An encoder's glass code disc (46 mm outside, 14 mm bore, 1 mm thick) has to be mounted on an 8 mm spindle that turns at up to 5,000 rpm. The datum is the rear face of the spindle's rear bearing, 8 x 16 mm, whose inner ring may be touched and whose outer ring may not; the spindle ends 4 mm behind it. The disc's front face belongs 2.9 mm behind the datum, and a scanning chip follows only 0.3 mm behind the glass. Ahead of the glass, a lamp leaves a radius of 16 mm free. The disc is centred by its track under a microscope, so it needs some sideways freedom until it is fixed. A year's need is 3,000.

With 0.3 mm between glass and chip, wobble is what matters. I turn the hub from 6061 bar with its nose outward and cut nose, bore, seat and spigot in one chucking, the last two with a grooving tool from behind, so the seat is parallel to the nose's face. That face, held against the bearing's inner ring while the hub's glue cures, sets the disc square to the spindle. The bore can't: its 0.04 mm of play over a length of 4 mm would let the disc's edge, 23 mm out, lean by 0.23 mm. Aluminium keeps its inertia small.

The seat is 22 mm across, a ring about 4 mm wide under the glass for the glue. The spigot is 13.7 mm in a 14 mm bore: the disc can be shifted 0.15 mm each way until its track runs true, and then the glue cures.

A nose, 10 mm across and 0.7 mm high, rests on the bearing's inner ring and keeps the rest of the hub clear of the outer ring. The bore is 8.04 mm, which leaves a thin film for the glue that holds the hub on the spindle. The hub is 4 mm long and ends flush with the spindle.

CAD program (CadQuery, mm):

```python
"""Disc hub."""

import cadquery as cq

SMALL_CHAMFER = 0.3
SMALL_BEARING = (8, 16, 5)
SPINDLE_COLLAR = 10
DISC_HUB_L = 4
DISC_HUB_D = 22
DISC_SEAT = 2.9
CODE_BORE = 14
CODE_PLAY = 0.3  # the disc is centred by its track, under a microscope on the turning spindle, before its glue is cured


def half_section(*points):
    """A sketch of (radius, z) points to revolve about z."""
    return cq.Workplane("XZ").polyline(points).close()


DISC_HUB_BORE, DISC_HUB_NOSE, DISC_SPIGOT = SMALL_BEARING[0] + 0.04, 0.7, CODE_BORE - CODE_PLAY
DISC_HUB_OUTLINE = [(DISC_SPIGOT / 2 - SMALL_CHAMFER, DISC_HUB_L), (DISC_SPIGOT / 2, DISC_HUB_L - SMALL_CHAMFER), (DISC_SPIGOT / 2, DISC_SEAT), (DISC_HUB_D / 2, DISC_SEAT), (DISC_HUB_D / 2, DISC_HUB_NOSE)]

bore, nose = DISC_HUB_BORE / 2, SPINDLE_COLLAR / 2
hub = half_section(
    (bore, DISC_HUB_L),
    *DISC_HUB_OUTLINE,
    (nose, DISC_HUB_NOSE),
    (nose, 0),
    (bore + SMALL_CHAMFER, 0),
    (bore, SMALL_CHAMFER),
).revolve(360, (0, 0, 0), (0, 1, 0))

result = hub
```
